An operator's screen hangs beside a machine and swings to suit whoever is working. This part links the fixed pivot to the screen's post. Datum: pivot axis, x toward the post.

- Pivot: an upright 10 mm stud clamps the part between two friction washers, 22 mm in diameter.
- A fixed 6 mm slotted spring pin (ISO 8752), upright at x = 15 when the arm points straight out, must stop the swing at 35° each way.
- Post: a 36 mm round spacer on top at x = 280, held by an M10 screw that reaches 15 mm down into this part.
- Load at the post: 50 N of screen and post, and knocks of 100 N sideways.
- Screens get pushed about daily by different users.
- 120 a year.

The arm is a flat bar, milled from aluminium 6061-T6, 40 mm wide and 22 thick with round ends. The thickness gives the M10 screw its full 15 mm of thread, and the width carries the 36 mm spacer.

The stop is built in. A curved slot, 7 mm wide at 15 mm radius, runs round the pin. Above the hole that holds it, the spring pin opens to between 6.4 and 6.7 mm, and could jam in a slot of 6.5 mm. The centres of the slot's ends lie at 34°, and the play lets the arm stop at about 35° each way. A sideways knock of 100 N at 280 mm puts 100 × 280 / 15 = 1,870 N on the pin, or 14 MPa on the slot's end. About 8 mm of metal remain outside the slot.

The slot also makes the weakest section, where only 16 mm of width are left. The 50 N of screen and post bend it with 13 N m, about 10 MPa.

The pivot hole is 10.2 mm, a loose turning fit on the stud; the clamped washers keep the arm from rattling.

The model, in build123d:

```python
"""Monitor arm."""

import math
from build123d import *

Z = Vector(0, 0, 1)
ORIGIN = (0, 0, 0)
CUT = Mode.SUBTRACT
PITCH = {3: 0.5, 4: 0.7, 5: 0.8, 6: 1, 8: 1.25, 10: 1.5, 12: 1.75, 16: 2}
ARM_LONG = 280
ARM_WIDE = 40
ARM_THICK = 22
ARM_SWING = 35
ARM_STOP_RADIUS = 15
STOP_PIN = 6


def seat(at, way=Z, x_dir=None):
    return Location(Plane(at, x_dir=x_dir, z_dir=way))


def level(z):
    return Plane.XY.offset(z)


def rounds(points, way, d, length, mode=Mode.ADD):
    with Locations(*(seat(p, way) for p in points)):
        Cylinder(d / 2, length, align=(Align.CENTER, Align.CENTER, Align.MIN), mode=mode)


def drill(points, way, d, depth):
    rounds(points, way, d, depth, CUT)


def tap(points, way, m, depth, blind=False):
    """A thread at its major diameter; the core hole of a blind one runs three pitches deeper."""
    drill(points, way, m, depth)
    if blind:
        drill(points, way, round(m - PITCH[m], 1), depth + 3 * PITCH[m])


def pads(plane, centres, size, depth, radius=0, mode=Mode.ADD):
    """Rectangles or slots, extruded from a plane."""
    with BuildSketch(plane) as sketch:
        with Locations(*centres):
            if 2 * radius >= min(size):
                SlotOverall(max(size), min(size), rotation=90 * (size[1] > size[0]))
            elif radius:
                RectangleRounded(*size, radius)
            else:
                Rectangle(*size)
    extrude(sketch.sketch, abs(depth), dir=plane.z_dir * math.copysign(1, depth), mode=mode)


with BuildPart() as arm:
    pads(level(0), [(ARM_LONG / 2 + 6, 0)], (ARM_LONG + ARM_WIDE + 12, ARM_WIDE), ARM_THICK, ARM_WIDE / 2)
    drill([ORIGIN], Z, 10.2, ARM_THICK)
    tap([(ARM_LONG, 0, ARM_THICK)], -Z, 10, ARM_THICK)
    with BuildSketch():  # the stop pin's slot; above its hole the spring pin opens to as much as 6.7
        SlotArc(Edge.make_circle(ARM_STOP_RADIUS, start_angle=1 - ARM_SWING, end_angle=ARM_SWING - 1), STOP_PIN + 1)
    extrude(amount=ARM_THICK, dir=Z, mode=CUT)

result = arm.part
```
